Owners set a mower's cutting height by turning a spindle, and they need something to turn it by. The spindle is 10 mm across, with a flat 3.5 mm from its axis along the top 15 mm, and an M4 thread in its end. That end stands 18 mm above the part's lowest allowed face, under which is a fixed 17 mm collar. A cap that lifts off covers everything, leaving 30 mm of radius and 49 mm of height. From end to end takes 30 turns, lifting a 2.2 kg cutter against its seals, often with wet or gloved hands. Sun and rain reach it only while the cap is off. We need 8,000 yearly.

Thirty turns make grip the main concern. The knob is nominally 48 mm across with six deep lobes, so wet fingers push on flanks and don't rely on friction, and it is 24 mm tall to fill a hand.

It is injection moulded in ASA, which stands sun and is tough enough here. A solid knob would sink and cool slowly, so it is a 2.5 mm shell round a central post. The post's bore has a matching flat that bears on the spindle over 14.5 mm.

A 3 mm web rests on the spindle's end, and an M4 screw in a recess clamps it there. This fixes the height, keeps the knob off the collar and leaves no screw head standing out.

CAD program (CadQuery, mm):

```python
"""Height knob."""

import math
import cadquery as cq


def ring_of(radius, count, start=0):
    return [(radius * math.cos(a := math.radians(start + 360 * k / count)), radius * math.sin(a)) for k in range(count)]


KNOB_Z = 273
KNOB_H = 24
KNOB_D = 48
SPINDLE_TOP = 291

TIP_R = KNOB_D / 2 + 2.5
DIP_R = KNOB_D / 2 - 5
# distance from the axis to each straight side of the lobed plan
SIDE_R = TIP_R * DIP_R * math.sin(math.pi / 6) / math.dist((TIP_R, 0), ring_of(DIP_R, 12)[1])


def outline(z, inset=0.0):
    """The lobed plan at height z, with its sides moved in by inset."""
    scale = 1 - inset / SIDE_R
    points = [cq.Vector(*ring_of((TIP_R, DIP_R)[k % 2] * scale, 12)[k]) for k in range(12)]
    turns = []
    for k, here in enumerate(points):
        radius = (5 - inset, 9 + inset)[k % 2]
        a, b = (points[k - 1] - here).normalized(), (points[(k + 1) % 12] - here).normalized()
        half = a.getAngle(b) / 2
        reach = radius / math.tan(half)
        middle = here + (a + b).normalized() * (radius / math.sin(half) - radius)
        turns.append((here + a * reach, middle, here + b * reach))
    last = turns[-1][2]
    plan = cq.Workplane("XY", origin=(0, 0, z)).moveTo(last.x, last.y)
    for start, middle, end in turns:
        plan = plan.lineTo(start.x, start.y).threePointArc((middle.x, middle.y), (end.x, end.y))
    return plan.wire().val()


def lean(height, draft):
    return abs(height) * math.tan(math.radians(draft))


def peg(d, z0, z1, draft=0.5):
    """A round boss or hole of diameter d at z0, narrowing toward z1."""
    height = abs(z1 - z0)
    direction = cq.Vector(0, 0, math.copysign(1, z1 - z0))
    cone = cq.Solid.makeCone(d / 2, d / 2 - lean(height, draft), height, cq.Vector(0, 0, z0), direction)
    return cq.Workplane(obj=cone)


SPINDLE_FLAT = 3.5
FLAT_L = 15


def knob_body(inset):
    height = KNOB_H - inset
    body = cq.Solid.makeLoft([outline(0, inset), outline(height, inset + lean(height, 1))], True)
    return cq.Workplane(obj=body).faces(">Z").edges().fillet(3 - inset)


seat = SPINDLE_TOP - KNOB_Z
flat_end = seat - FLAT_L + 0.5
flat_x = SPINDLE_FLAT + 0.1

flat = (
    cq.Workplane("XZ")
    .polyline([(flat_x, seat), (6, seat), (6, flat_end), (flat_x + lean(seat - flat_end, 0.5), flat_end)])
    .close()
    .extrude(6, both=True)
)
bore = peg(10.5, 0, seat).cut(flat)
screw_hole = cq.Workplane("XY", origin=(0, 0, seat)).circle(4.5 / 2).extrude(KNOB_H - seat)

result = (
    knob_body(0)
    .cut(knob_body(2.5))
    .union(peg(16, KNOB_H - 1, 0))
    .cut(bore)
    .cut(screw_hole)
    .cut(peg(9, KNOB_H, seat + 3))
)
```
